Each pole of our vacuum breaker is closed by a cam that presses a roller down. We need the pin that carries this roller in its forked tappet.

- The fork is a round neck, 30 mm across, with a 12.4 mm slot. An 8 mm hole crosses both cheeks square to the slot.
- The roller is hardened, 12 mm wide and 20 mm across, with an 8 mm bore. It turns on the pin.
- With the breaker closed, the contact spring (1,970 N) and the return spring (270 N) press the roller against the cam.
- The pin goes in from one side, where a steel web stands 39.5 mm from the fork.

It works inside a welded tank of dry SF6 for 10,000 operations, on its first grease. Nobody can reach it again, so it must not work loose. We build 600 units a year with three poles each: 1,800 pins.

The roller turns on this pin for life on one filling of grease, so the surface has to be hard and smooth. The pin is turned from 16MnCr5, case hardened where the roller runs, and ground.

The shank is 7.95 mm, which leaves 0.05 mm in the 8 mm holes. The load is 1,970 + 270 = 2,240 N. Taken between the middles of the cheeks, it bends the pin with 1,120 N × 7.6 mm; over 49 mm³ that is about 170 MPa. On the roller's bore the pressure is 2,240/(12 × 8) = 23 MPa.

A 12 mm head, 2.5 mm thick, stops the pin on one side of the fork. On the other, a 6 mm groove takes an E-clip. It starts 30.2 mm from the head, so the 30 mm fork has 0.2 mm of play. The whole pin is 35.7 mm long and passes between fork and web.

The model, in build123d:

```python
"""Roller pin."""

from functools import cache
from build123d import *

RUN = 0.05
TAPPET_NECK = 30
POLE_PIN = 8
CLIP_GROOVE = (6, 0.75)  # DIN 6799 6


def turn(*profile, mode=Mode.ADD):
    """A closed (radius, z) profile, revolved about z; a third number rounds that corner."""
    with BuildSketch(Plane.XZ) as section:
        Polygon(*[p[:2] for p in profile], align=None)
        for r, z, radius in [p for p in profile if len(p) == 3]:
            fillet(section.vertices().sort_by_distance((r, z, 0))[0], radius)
    revolve(section.sketch, Axis.Z, mode=mode)


def stepped(*steps, start=0, lead=0.5):
    """A shaft along z from (diameter, z where it ends) steps, with a lead-in at both ends."""
    profile, z = [], start
    for d, end in steps:
        profile += [(d / 2, z), (d / 2, end)]
        z = end
    first, last = profile[0][0], profile[-1][0]
    turn((0, start), (first - lead, start), (first, start + lead), *profile[1:-1], (last, z - lead), (last - lead, z), (0, z))


ROLLER_CLIP_Z = TAPPET_NECK + 0.2


@cache
def make_roller_pin():
    """Origin: under its head."""
    with BuildPart() as part:
        stepped((12, 0), (POLE_PIN - RUN, ROLLER_CLIP_Z), (CLIP_GROOVE[0], ROLLER_CLIP_Z + CLIP_GROOVE[1]), (POLE_PIN - RUN, ROLLER_CLIP_Z + 3), start=-2.5)
    return part.part


result = make_roller_pin()
```
